On each corner of a ground vehicle, a screw jack lifts the chassis along two vertical guide shafts. We need the plate at the bottom that holds jack and shafts between two upright side plates.

Datum: the jack's screw axis, x toward the wheel, y across.
- Side plates: inner faces at y = ±121.5, for welding.
- The chassis beam ends at x = -52. The steered tyre sweeps to x = +62.
- Guide shafts at y = ±90, with ends turned to 30 mm and 19 long. They must stand parallel.
- Jack: base 84 × 108, four M8 threads at x = ±31, y = ±42. Its 24 mm screw comes out below.
- The jack pulls up on the plate with 10 kN.

It works outdoors, close to the ground. Forty are needed a year.

The plate is a short bridge between the two side plates, pulled up in its middle. I cut it by laser from 20 mm 6061, 92 × 243. It spans from x = -50 to +42, which leaves 2 mm to the beam and 20 mm to the tyre.

Half the pull acts at each row of screws, 79.5 mm from a side plate. If the welds only held the ends down, bending would be 5 kN × 79.5 = 397 N m. At the middle hole 62 mm of width is left, so the stress is 96 MPa. With 15 mm plate it would be 171 MPa. The full 20 mm also grips the whole end of each guide shaft.

The middle hole is 30 mm, so the screw passes freely. Four 9 mm holes take the jack's screws from below. The guide holes are bored to 30.05 after welding, because the heat would pull them out of line. The model shows them finished; the laser must cut them to 28 only, or no metal is left to bore.

The model, in build123d:

```python
"""Tower foot. x = 0 is the wheel's steering axis; the jack's screw axis stands at x = -360. z runs up from the underside."""

from build123d import *

AXLE = (240, 100, 5)
TOWER_X = -360
TOWER_FRONT = -318
AXLE_END = -412
TOWER_SHIM = 1.5
TOWER_GAP = AXLE[0] + 2 * TOWER_SHIM
GUIDE_END = 30
GUIDE_Y = 90
PLATE_T = 20
JACK_BOLTS = (62, 84)
JACK_SCREW = 24
CLEAR = {3: 3.4, 5: 5.5, 6: 6.6, 8: 9, 10: 11, 12: 13.5}
BOTH = (-1, 1)


def grid(width, length):
    """The corners of a centred rectangle."""
    return [(i * width / 2, j * length / 2) for i in BOTH for j in BOTH]


def bores(points, d):
    """Round holes in the open sketch."""
    with Locations(*points):
        Circle(d / 2, mode=Mode.SUBTRACT)


def area(u0, u1, v0, v1):
    """A rectangle between four lines."""
    return Face(Wire.make_polygon([(min(u0, u1), min(v0, v1)), (max(u0, u1), min(v0, v1)), (max(u0, u1), max(v0, v1)), (min(u0, u1), max(v0, v1))]))


def shifted(points, at):
    return [(u + at[0], v + at[1]) for u, v in points]


GUIDES = [(TOWER_X, s * GUIDE_Y) for s in BOTH]
JACK_SCREWS = shifted(grid(*JACK_BOLTS), (TOWER_X, 0))

with BuildPart() as piece:
    with BuildSketch():
        add(area(AXLE_END + 2, TOWER_FRONT, -TOWER_GAP / 2, TOWER_GAP / 2))
        bores(GUIDES, GUIDE_END + 0.05)
        bores([(TOWER_X, 0)], JACK_SCREW + 6)
        bores(JACK_SCREWS, CLEAR[8])
    extrude(amount=PLATE_T)

result = piece.part
```
